Each of two camera pods has a round window pane, one of glass and one of germanium. This part holds the pane in its aluminium frame and seals it.

- Pane: 60 mm across, 3 mm thick, 45 g at most.
- Frame: a pocket 62 mm across, whose flat lip leaves an opening of 52 mm. The pane goes in from inside the pod and faces the lip.
- Nothing may show in the opening, where the camera would see it.
- Aluminium grows more than either pane between −5 and 60 °C, and germanium is brittle, so the joint must give.
- Jolts reach five times gravity.
- Rain outside, IP54.
- There is no time on the bench for a sealant to cure.
- 300 a year.

Over 65 K the frame grows about 0.07 mm more than a 60 mm germanium pane. A hard glue would put that strain into the pane, while soft foam takes it up. Adhesive foam tape, 0.5 mm thick, also seals at once, with no curing.

It is one closed ring, laser cut, because a strip laid round would leave a joint for water.

The bore is 54 mm, which keeps the edge 1 mm back from the opening when the ring lies in the middle. The outside is 61 mm: half a millimetre past the pane, and still free in the pocket.

That freedom is 0.5 mm to each side, and it sets the bore. With a bore of 52.5 mm, a ring laid against the pocket's wall would show by 0.25 mm in the opening. With 54 mm its edge stays 0.5 mm back even there.

Pane and lip share a band 3 mm wide, about 540 mm². In a jolt a 45 g pane pulls with 0.045 × 49 = 2.2 N, or 0.004 MPa, which is little for such a tape.

CAD program (CadQuery, mm):

```python
"""Window tape. Beds the pane on the frame's lip."""

import cadquery as cq

WINDOW_D = 52
PANE_D = 60
TAPE_T = 0.5

# the bore stays out of sight even if the ring lies against the pocket's wall
ring = cq.Workplane("XY").circle((PANE_D + 1) / 2).circle((WINDOW_D + 2) / 2).extrude(TAPE_T)

result = ring
```
